A robot's wrist swings between two cheeks. A gear with its own bearing holds one side and sets the axis. Your part carries the other side and lets two cables through its middle.

Take the cheek's outer face as zero. The cheek is 10 mm thick, with an 82 mm bore and six M4 threads on a 94 mm circle. A ball bearing, 60 × 78 × 10 mm, must sit from 13 to 23 mm inward; its outer ring slides in the wrist. A 44 mm tube that turns with the wrist runs through the middle, up to 3 mm inside zero. On the outer face, a rubber plug with a 7 mm head stands at 56 mm radius.

If the two sides alone took the forearm's peak twist of 210 N m, 96 mm apart, the bearing would carry 2.2 kN. The space is closed and dry. 300 a year.

It is a flanged, stepped tube, turned from hollow C45 bar, drilled and blackened.

The bearing seat is 60.02 mm, a light press fit, and ends at a 65 mm shoulder that bears on the inner ring only. The spigot in the cheek is 81.8 mm, 0.2 under its bore. That is on purpose: the gear sets the axis, so the sleeve must settle to the bearing before its screws are tightened.

The bore is 48 mm, which leaves 2 mm all round the turning tube. Its outer mouth has a 4 mm chamfer, so the cables meet no sharp edge.

Strength is no problem. The load acts 8 mm beyond the cheek, and 2.2 kN × 8 mm on a 60/48 tube gives under 2 MPa. The flange is 6 mm thick and 104 across, which just clears the plug's head at 52.5 mm radius.

The part in CadQuery (millimetres):

```python
"""J5 sleeve."""

import math
import cadquery as cq

EDGE = 0.5
TIGHT = 0.02
LOOSE = 0.2
CLEARANCE = {3: 3.4, 4: 4.5, 5: 5.5, 6: 6.6, 8: 9, 10: 11, 12: 13.5, 20: 22}


def polar(radius, angle, centre=(0, 0)):
    return centre[0] + radius * math.cos(math.radians(angle)), centre[1] + radius * math.sin(math.radians(angle))


def circle(pcd, count, centre=(0, 0), start=0.5):
    """A bolt circle that starts half a pitch off its first axis."""
    return [polar(pcd / 2, (k + start) * 360 / count, centre) for k in range(count)]


FORK_GAP = 100
FORK_FLOOR = 60
J5_SLEEVE_BOLTS = circle(94, 6)
J5_BEARING, J5_BEARING_Y, J5_SLEEVE_PILOT, J5_SLEEVE_FLANGE, J5_SLEEVE_BORE = (60, 78, 10), 37, 82, (104, 6), 48  # 6812

SLEEVE_END, SLEEVE_SHOULDER, SLEEVE_STEP = (y - FORK_FLOOR for y in (J5_BEARING_Y, J5_BEARING_Y + J5_BEARING[2], FORK_GAP / 2))


def spigot(d, end, edge=EDGE):
    """A round step from the flange down to end, with its outside corner chamfered."""
    return cq.Workplane("XY").circle(d / 2).extrude(end).faces("<Z").edges().chamfer(edge)


flange = cq.Workplane("XY").circle(J5_SLEEVE_FLANGE[0] / 2).extrude(J5_SLEEVE_FLANGE[1]).edges("%CIRCLE").chamfer(EDGE)

sleeve = (
    flange
    .union(spigot(J5_SLEEVE_PILOT - LOOSE, SLEEVE_STEP))
    .union(spigot(J5_BEARING[0] + 5, SLEEVE_SHOULDER))
    .union(spigot(J5_BEARING[0] + TIGHT, SLEEVE_END, 1))
)

# bore
sleeve = sleeve.faces(">Z").workplane(origin=(0, 0, 0)).hole(J5_SLEEVE_BORE)
sleeve = sleeve.faces("<Z").edges(cq.selectors.RadiusNthSelector(0)).chamfer(1.5)
sleeve = sleeve.faces(">Z").edges(cq.selectors.RadiusNthSelector(0)).chamfer(4)

# flange screws
result = (
    sleeve.faces(">Z").workplane(origin=(0, 0, 0))
    .pushPoints(J5_SLEEVE_BOLTS)
    .hole(CLEARANCE[4])
)
```
